This piece joins a bought swivel caster to the end of a suspension arm on an indoor robot.

- Datum: the swivel axis, at the top face of the caster's plate.
- Caster plate: 105 mm across the robot and 85 mm along it, with four 9 mm holes on 80 x 60 mm. Screws can only come from below, through 4 mm of plate.
- Arm: a 10 mm steel plate on edge, running fore and aft, its mid-plane 10 mm inboard of the axis. Its lower edge lies 10 mm above the datum. A tongue 40 mm long reaches 8 mm below that edge, centred on the axis fore and aft.
- Load: 1,000 N upward at the wheel, which trails 30 mm in any direction.
- Room: 90 mm inboard and 75 mm outboard of the axis.
- 300 a year.

The arm's edge lies 10 mm above the caster's plate, so a flat 10 mm plate fills the gap exactly. S235 is laser cut and welds to the arm.

The arm's tongue stands in a slot of 10.3 x 40.3 mm, 10 mm inboard of the swivel axis. The slot places the pad before welding. The tongue ends 2 mm above the lower face, which leaves room for weld metal without lifting the caster's plate.

The outline, 108 x 88 mm with 8 mm corners, covers the caster's plate with a small margin. The four holes are tapped M8, so no nuts are needed above, and the full 10 mm gives thread.

The worst case is the wheel trailing outward: 1,000 N x 40 mm about the slot. Counting only the 47.7 mm of plate beside the slot, that is 40,000 / 795 = 50 MPa, against a yield of 235.

The model, in FreeCAD:

```python
"""Caster pad."""

import FreeCAD as App
import Part
from FreeCAD import Vector

TAB, TAB_PLAY = 20, 0.3  # welded pieces stand in slots and holes of their neighbours
CASTER_X = 215
CASTER_BOLTS = [(x, y) for x in (-40, 40) for y in (-30, 30)]  # 80 x 60 plate pattern
PAD_W = 108
PAD_L = 88
ARM_X = 200
ARM_T = 10

pad = Part.makeBox(PAD_W, PAD_L, ARM_T, Vector(-PAD_W / 2, -PAD_L / 2, 0))
pad = pad.makeFillet(8, [e for e in pad.Edges if e.BoundBox.ZLength > ARM_T / 2])

slot_w, slot_h = ARM_T + TAB_PLAY, 2 * TAB + TAB_PLAY
slot_x = ARM_X + ARM_T / 2 - CASTER_X
slot = Part.makeBox(slot_w, slot_h, ARM_T + 2, Vector(slot_x - slot_w / 2, -slot_h / 2, -1))
holes = [Part.makeCylinder(8 / 2, ARM_T + 2, Vector(x, y, -1)) for x, y in CASTER_BOLTS]
pad = pad.cut([slot] + holes)

result = pad
Part.show(result)
```
